- One lengthwise half of a link in a toy car's hand-posed leg. It must carry two motor leads inside, each 0.9 thick.
- Datum: x along the link from the first pivot, z from the plane where the halves meet. The second pivot is at x = 43.
- Forks at both ends: slots 6.3 wide in bodies 16 across. The link swings 90° each way and must stop there.
- Pivot pins: 5.2 across. At either end a pin's toothed head, 11.3 across, may press on this half with 45 N. It has 24 radial teeth, 0.8 deep at the rim, about a pitch plane at z = 2.55.
- Other half: a peg 1.8 across and 2 long at x = 13, and a 2.3 mm tapping screw at x = 21.5 that reaches 6 mm into this half.
- Joint torque up to 0.37 N·m from driving, more in a crash.
- 400,000 a year.

The hard part is the two ends, where teeth, pin and leads share a tongue only 3 mm thick on this side of the joint plane. The slot for the leads takes 1.1 mm of that, and about 1 mm is left under the tooth roots. That is why I choose nylon with 30% glass. With everything open along z, a straight-pull mould forms the half.

Around each pin a sleeve 7.6 mm across bridges the slot. It keeps the leads off the turning pin and passes the spring's force to the other half: 45 N on 22 mm² is 2 MPa.

Between the ends the link is a half tube of 16 mm with a 1.7 mm wall. Its shoulders stand 8 mm from each pivot, so they meet the 16 mm fork body at 90°. Inside are a boss with a pilot hole for the screw and a socket for the peg. Outside, a rib of 2.2 mm section winds round like a coil spring, for looks.

CAD program (CadQuery, mm):

```python
"""Upper link front."""

import math
import cadquery as cq

DRAFT = 1
LONG_DRAFT = 0.6  # on the screw's pilot hole
SCREW_L = 8
PILOT_D, BOSS_D = 1.8, 4.8
PEG_PLAY = 0.16
LINK = 43  # pivot to pivot
TUBE_D, TUBE_WALL, SHOULDER = 16, 1.7, 8
BARREL_D = 15
TONGUE_HALF = 3
WIRE_SLOT_HALF = 1.1
WIRE_SLOT_W = 11.6
COIL_D, COIL_PITCH = 2.2, 8  # the rib that imitates a spring
UPPER_COILS = [(17, 180), (25, 180), (33, 80)]  # place along the link, angle of the turn
CLUTCH_TEETH = 24
CLICK = 360 / CLUTCH_TEETH
PLUG_D = 11.3
PLUG_TEETH_Z = 2.55
PLUG_TEETH_DEPTH = 0.8
STEM_D = 5.2
SLEEVE_D = 7.6  # joins a tongue's cheeks across the wires' slot and carries the spring's force
RUN = 0.2  # play of moulded pivots, on the diameter
LINK_PEG_X, LINK_PEG_D, LINK_PEG_L = 13, 1.8, 2


def tan(angle):
    return math.tan(math.radians(angle))


def polar(r, angle, z):
    return (r * math.cos(math.radians(angle)), r * math.sin(math.radians(angle)), z)


def turned(*profile):
    """A solid of revolution about z, from (radius, z) corners."""
    return cq.Workplane("XZ").polyline(profile).close().revolve(360, (0, 0, 0), (0, 1, 0))


def peg(d, root, tip, draft=DRAFT):
    """A round boss or core pin along z, d across at its root and drafted toward its tip."""
    return turned((0, root), (d / 2, root), (d / 2 - abs(tip - root) * tan(draft), tip), (0, tip))


def pilot(depth):
    """The hole for a tapping screw, with its lead-in."""
    r = PILOT_D / 2 + 0.02
    return turned((0, -0.1), (PILOT_D / 2 + 0.35, -0.1), (r, 0.4), (r - depth * tan(LONG_DRAFT), depth), (0, depth))


def block(x0, x1, width, height):
    """A block on z = 0, centred on the x axis, its sides drafted toward the top."""
    return cq.Workplane("XY", origin=((x0 + x1) / 2, 0, 0)).rect(x1 - x0, width).extrude(height, taper=DRAFT)


def half_round(d, x0, x1):
    """Half a cylinder along x, above z = 0, with drafted ends."""
    rod = cq.Workplane("YZ", origin=(x0, 0, 0)).circle(d / 2).extrude(x1 - x0)
    return rod.intersect(block(x0 + 0.01, x1 - 0.01, 2 * d, d / 2 + 1))


def coil_rib(x, angle):
    """Part of a turn of the rib; it lies in a plane along the pull."""
    return (
        cq.Workplane("XY")
        .moveTo(0, TUBE_D / 2)
        .circle(COIL_D / 2)
        .revolve(angle, (0, 0, 0), (1, 0, 0))
        .rotate((0, 0, 0), (0, 0, 1), math.degrees(math.atan(COIL_PITCH / 2 / TUBE_D)))
        .translate((x, 0, 0))
    )


def tongue():
    """Half a tongue, with its pivot at the origin and its root toward +x."""
    r, root = BARREL_D / 2 + 0.1, TUBE_D / 2 - 0.1
    return (
        cq.Workplane("XY")
        .moveTo(0, r)
        .threePointArc((-r, 0), (0, -r))
        .lineTo(SHOULDER + 0.4, -root)
        .lineTo(SHOULDER + 0.4, root)
        .close()
        .extrude(TONGUE_HALF)
    )


def face_teeth(r, pitch_z, depth, back_z):
    """A disc up to z = back_z with radial clutch teeth about z = pitch_z, as deep as depth at radius r."""
    reach = 1.05
    rim = [polar(r * reach, k * CLICK / 2, pitch_z - (-1) ** k * depth / 2 * reach) for k in range(2 * CLUTCH_TEETH)]
    back = [(x, y, back_z) for x, y, _ in rim]
    polygons = [back]
    for k in range(len(rim)):
        polygons.append([(0, 0, pitch_z), rim[k - 1], rim[k]])
        polygons.append([rim[k - 1], rim[k], back[k], back[k - 1]])
    faces = [cq.Face.makeFromWires(cq.Wire.makePolygon(p, close=True)) for p in polygons]
    return cq.Workplane(obj=cq.Solid.makeSolid(cq.Shell.makeShell(faces)))


def clutch_recess():
    """The room that the plug's teeth take in a tongue's face."""
    teeth = face_teeth(PLUG_D / 2, PLUG_TEETH_Z, PLUG_TEETH_DEPTH, TONGUE_HALF + 1)
    return teeth.intersect(peg(PLUG_D + 2 * RUN, 0, TONGUE_HALF + 2, 0))


def at_ends(body):
    """The body at both of the link's pivots."""
    return body.union(body.rotate((0, 0, 0), (0, 0, 1), 180).translate((LINK, 0, 0)))


half = half_round(TUBE_D, SHOULDER, LINK - SHOULDER)
for turn in UPPER_COILS:
    half = half.union(coil_rib(*turn))

half = (
    half.union(at_ends(tongue()))
    # way for the wires
    .cut(at_ends(block(-TUBE_D, 2.2, 2 * TUBE_D, WIRE_SLOT_HALF)))
    .cut(at_ends(block(0, SHOULDER + 3, WIRE_SLOT_W, WIRE_SLOT_HALF)))
    .union(at_ends(peg(SLEEVE_D, WIRE_SLOT_HALF + 0.1, 0)))
    .cut(at_ends(clutch_recess()))
    .cut(at_ends(peg(STEM_D + RUN, 0, TONGUE_HALF, 0)))
    .cut(half_round(TUBE_D - 2 * TUBE_WALL, SHOULDER + TUBE_WALL, LINK - SHOULDER - TUBE_WALL))
)

# The screw boss and the peg's socket that join the link's halves
screw, dowel, top = (LINK / 2, 0, 0), (LINK_PEG_X, 0, 0), TUBE_D / 2 - TUBE_WALL + 0.2
result = (
    half.union(peg(BOSS_D, top, 0).translate(screw))
    .union(peg(4, top, 0).translate(dowel))
    .cut(pilot(SCREW_L - 1.2).translate(screw))
    .cut(peg(LINK_PEG_D + PEG_PLAY, 0, LINK_PEG_L + 1, 0.5).translate(dowel))
)
```
